This shaft joins a motor to the propeller of a 200 m underwater vehicle, 50 a year, at 6.7 N m peak, 1,600 rpm and 100 N of thrust either way. At 200 m the sea also pushes it forward with 226 N, which is 2 MPa on its 12 mm section. From its front end it carries a 10 x 26 x 8 bearing at 0 to 8 mm, an M12 x 1 nut ahead of a keyed Ø12 rotor hub at 24 to 54, a loose spacer to 104, two 12 x 32 x 10 thrust bearings to 124, a lip seal at 134 to 141 and a face seal at 158 to 184, both for Ø12. The propeller follows at 184 mm with a Ø12 bore 16 mm long, a 60° cone behind it, a slot for a 4 mm cross pin at 187, an M8 nut at 216 to 225 and a spinner screwed on behind that.

Sea and seals meet on this shaft, so it is 316, turned against a tailstock in two halves, one each side of a Ø17 collar. The collar, at 124 to 128 mm, is the thrust shoulder. The front nut clamps hub, spacer and both thrust bearings against it in one stack.

Diameters step so that each piece slides to its place. Bearing and seal seats are a full 12 mm, and the lengths between are 0.04 mm smaller. The front journal is 10 mm.

The lip seal's seat, at 134 to 141 mm, is hard-chromed. A lip wants about 45 HRC and no turning marks, and plain 316 is far softer, so the lip would wear a groove in it. That seat is turned down to 11.8 mm, chromed to just over 12 mm with the rest of the shaft masked, and plunge-ground to 12 mm between the shaft's own centres. This leaves 0.1 mm of chrome, which is harder than 60 HRC, and no spiral to pump oil past the lip.

The propeller is drawn onto a 60° cone, which centres it and carries the nut's pull. The cone also leads the seals on over the M8 thread. Both seals then cross the cross pin's hole, though, and sharp mouths would cut them, so both mouths are rounded by 0.5 mm, and polished before a seal goes on. A 4 mm cross pin is there to take all the torque. Its hole is the weakest place in torsion, with about 240 mm³ left beside the rounded mouths, so the peak gives 28 MPa. The nut at 6 N m pulls with about 3.8 kN on the thread's 6.2 mm relief, or 124 MPa.

CAD program (build123d, mm):

```python
"""Propeller shaft. M12 x 1 in front for the rotor's nut, M8 behind for the propeller's.

Origin: on the axis, 68 behind the front end, from which the brief measures. X runs aft.
The lip seal's seat, at X 66 to 73, is drawn finished: 0.1 of hard chrome, plunge-ground to 12.
"""

from math import radians, tan
from build123d import *

EDGE = 0.5  # broken edges and lead-ins
CENTRE_R, CENTRE_L = 1.5, 2.6  # the 60 degree centre holes of shafts
SLIDE_FIT = 0.04  # off the diameter, where pieces slide
HOUSING_FRONT = -68
FRONT_BEARING = (10, 26, 8)
THRUST_BEARING = (12, 32, 10)
THRUST_X = 36
DRIVE_SHAFT_D, DRIVE_COLLAR_D, DRIVE_COLLAR_L, DRIVE_THREAD_END, DRIVE_RELIEF_X, DRIVE_SHAFT_END = 12, 17, 4, -42, 140, 166
KEY = 4
KEY_L = 16
KEY_X = -27
KEY_DEPTH = 2.5
PROP_X = 116
DRIVE_PIN_D = 4
DRIVE_PIN_X = 3
CONE_X = 16
CONE_ANGLE = 30


def outline(*points):
    """A face through (x, y) points; a point with a third value is reached by an arc of that radius."""
    with BuildSketch() as face:
        with BuildLine():
            for a, b in zip(points, points[1:] + points[:1]):
                RadiusArc(a[:2], b[:2], b[2]) if len(b) > 2 else Line(a[:2], b)
        make_face()
    return face.sketch


def radial(x, r, angles):
    """Places round the X axis whose Z points outward."""
    return [Rot(a, 0, 0) * Pos(x, 0, r) for a in angles]


def drilled(places, d, depth):
    with Locations(*places):
        Cylinder(d / 2, depth, align=(Align.CENTER, Align.CENTER, Align.MAX), mode=Mode.SUBTRACT)


def groove(start, width, land_r, floor_r):
    return [(start, land_r), (start, floor_r), (start + width, floor_r), (start + width, land_r)]


def cone_end(d):
    """Where the propeller's seat has narrowed to the diameter d, from the hub's front face."""
    return CONE_X + (DRIVE_SHAFT_D - d) / 2 / tan(radians(CONE_ANGLE))


r, slip, journal, collar = DRIVE_SHAFT_D / 2, (DRIVE_SHAFT_D - SLIDE_FIT) / 2, FRONT_BEARING[0] / 2, DRIVE_COLLAR_D / 2
shoulder, thrust_end = HOUSING_FRONT + FRONT_BEARING[2], THRUST_X + 2 * THRUST_BEARING[2]
with BuildPart() as shaft:
    revolve(outline((HOUSING_FRONT + CENTRE_L, 0), (HOUSING_FRONT, CENTRE_R), (HOUSING_FRONT, journal - EDGE), (HOUSING_FRONT + EDGE, journal),
                    (shoulder, journal), (shoulder, r - 0.6), (shoulder + 0.6, r),
                    (DRIVE_THREAD_END, r), (DRIVE_THREAD_END, r - 0.7), (DRIVE_THREAD_END + 2, r - 0.7), (DRIVE_THREAD_END + 2, slip),
                    (THRUST_X - 1, slip), (THRUST_X, r), (thrust_end, r), (thrust_end, collar), (thrust_end + DRIVE_COLLAR_L, collar), (thrust_end + DRIVE_COLLAR_L, r),
                    (PROP_X - 1, r), (PROP_X, slip), (PROP_X + cone_end(2 * slip), slip), (PROP_X + cone_end(8), 4), *groove(DRIVE_RELIEF_X, 2.5, 4, 3.1),
                    (DRIVE_SHAFT_END - 0.8, 4), (DRIVE_SHAFT_END, 3.2), (DRIVE_SHAFT_END, CENTRE_R), (DRIVE_SHAFT_END - CENTRE_L, 0)), Axis.X)
    with BuildSketch(Plane.XY.offset(r - KEY_DEPTH)):
        with Locations((KEY_X, 0)):
            SlotOverall(KEY_L, KEY)
    extrude(amount=KEY, mode=Mode.SUBTRACT)
    drilled(radial(PROP_X + DRIVE_PIN_X, r, [0]), DRIVE_PIN_D, DRIVE_SHAFT_D)
    pin_edges = shaft.edges().filter_by(lambda e: abs(e.center().X - PROP_X - DRIVE_PIN_X) < DRIVE_PIN_D / 2 + EDGE)
    fillet(pin_edges.filter_by(GeomType.LINE, reverse=True), EDGE)  # both mouths, then polished: the seals cross them

result = shaft.part
```
